This hub sits on a stepper motor's shaft and drives the floating cam of a strain wave gear through an Oldham ring. All positions are from the tip of the motor shaft, positive toward the motor.

- Shaft: 8 mm, with a 3 x 3 x 12 mm key from 1.5 to 13.5 mm, its top 5.2 mm from the axis.
- Cam: bore 14.3 mm, front face at 0. It must float 0.15 mm each way, and must come out with the motor.
- Oldham ring: 27 mm across, bore 14.3 mm, rear face at 9 mm, with a slot across that face 16 mm wide and 1.6 mm deep.
- Room: screw heads end at -8 mm; the motor adapter begins at 14.5 mm.
- The shaft's tip must set the cam's depth, without shims.
- 1.2 N m either way, up to 1,000 rpm. Lost motion here is divided by 50 at the chuck, where the whole axis is allowed 3 minutes of arc.
- Packed in grease; 1,000 a year.

Three jobs meet in one turned piece of C45: seat on the shaft, carry the cam loosely, and drive the Oldham ring closely.

The 8 mm bore steps down to 6 mm, and that step rests on the shaft's tip, so the cam's depth needs no setting. The keyway runs right through for broaching. Key pressure is (1.2 / 0.004) / (1.2 x 9) = 28 MPa, which is light.

The 14 mm stem gives the cam its 0.15 mm float. A groove 1.1 mm wide near the stem's end takes a circlip, so the cam comes out with the motor. Between keyway and groove 1.1 mm of steel remains.

Two flats 15.97 mm apart enter the Oldham slot with 0.03 mm of room. On the 24 mm flange they reach 9 mm from the centre, so the play is 0.03 / 9 / 50 rad, or 14 seconds of arc at the chuck.

Two M3 set screws, one on the key and one on the shaft, stop the hub sliding. The flange is wide enough to sink them.

The part in build123d (millimetres):

```python
"""Drive hub. The step in its bore seats on the end of the motor's shaft, and so sets the cam's depth in the cup.

Z runs toward the motor. The shaft's tip is at z = -1, so a position in the brief is z + 1.
"""

from build123d import *

PLAY = 0.05  # between cam and circlip
SNUG = 0.02  # keyway wider than key
EDGE = 0.5
LENGTH = 100
FLEX_W = 5
CUP_X = 62.5
CUP_L = 23
RING_T = 6
RING_X = CUP_X + CUP_L - RING_T
CAM_X = RING_X + EDGE
CAM_COLLAR_T = 1
OLDHAM_T = 3
TONGUE_H = 1.5
OLDHAM_SLOT = 16
OLDHAM_PLAY = 0.03
DRIVER_FLATS = OLDHAM_SLOT - OLDHAM_PLAY
DRIVER_D = 24
DRIVER_T = 5
STEM_D = 14
STEM_L = 11.5
STEM_BORE = 6
CLIP_GROOVE_D = 13.4
CLIP_GROOVE_W = 1.1
CLIP_T = 1
SHAFT_D = 8
SHAFT_L = 21
KEY_W = 3
KEY_IN_HUB = 1.4
UP = (Align.CENTER, Align.CENTER, Align.MIN)
DOWN = (Align.CENTER, Align.CENTER, Align.MAX)


def chamfered(outline):
    """The (diameter, z) corners of a half section; a third number chamfers that corner."""
    corners = []
    for before, (d, z, *size), after in zip(outline[-1:] + outline, outline, outline[1:] + outline):
        ways = [Vector((other[0] - d) / 2, other[1] - z).normalized() * size[0] for other in (before, after) if size]
        corners += [(d + 2 * way.X, z + way.Y) for way in ways] or [(d, z)]
    return corners


def turned(outline):
    """Revolves a half section about Z."""
    with BuildSketch(Plane.XZ) as section:
        Polygon(*[(d / 2, z) for d, z in chamfered(outline)], align=None)
    revolve(section.sketch, Axis.Z)


DRIVER_Z = FLEX_W + OLDHAM_T
STEM_END, CLIP_Z, SHAFT_END, SET_SCREW_Z = DRIVER_Z - STEM_L, -CAM_COLLAR_T - PLAY - CLIP_T, LENGTH - SHAFT_L - CAM_X, DRIVER_Z + DRIVER_T / 2
DRIVE_HUB = [(STEM_BORE, STEM_END), (STEM_D, STEM_END, 0.3), (STEM_D, CLIP_Z), (CLIP_GROOVE_D, CLIP_Z), (CLIP_GROOVE_D, CLIP_Z + CLIP_GROOVE_W),
             (STEM_D, CLIP_Z + CLIP_GROOVE_W), (STEM_D, DRIVER_Z - TONGUE_H), (DRIVER_D, DRIVER_Z - TONGUE_H), (DRIVER_D, DRIVER_Z + DRIVER_T),
             (SHAFT_D, DRIVER_Z + DRIVER_T, 0.3), (SHAFT_D, SHAFT_END), (STEM_BORE, SHAFT_END)]

with BuildPart() as hub:
    turned(DRIVE_HUB)
    with Locations(*[(0, side * DRIVER_FLATS, DRIVER_Z) for side in (1, -1)]):
        Box(DRIVER_D, DRIVER_FLATS, TONGUE_H, align=DOWN, mode=Mode.SUBTRACT)
    with Locations((0, 0, STEM_END)):
        Box(SHAFT_D / 2 + KEY_IN_HUB, KEY_W + SNUG, STEM_L + DRIVER_T, align=(Align.MIN, Align.CENTER, Align.MIN), mode=Mode.SUBTRACT)
    with Locations(*[Rot(0, 0, a) * Pos(0, 0, SET_SCREW_Z) * Rot(0, 90, 0) for a in (0, 90)]):
        Cylinder(3 / 2, DRIVER_D, align=UP, mode=Mode.SUBTRACT)

result = hub.part
```
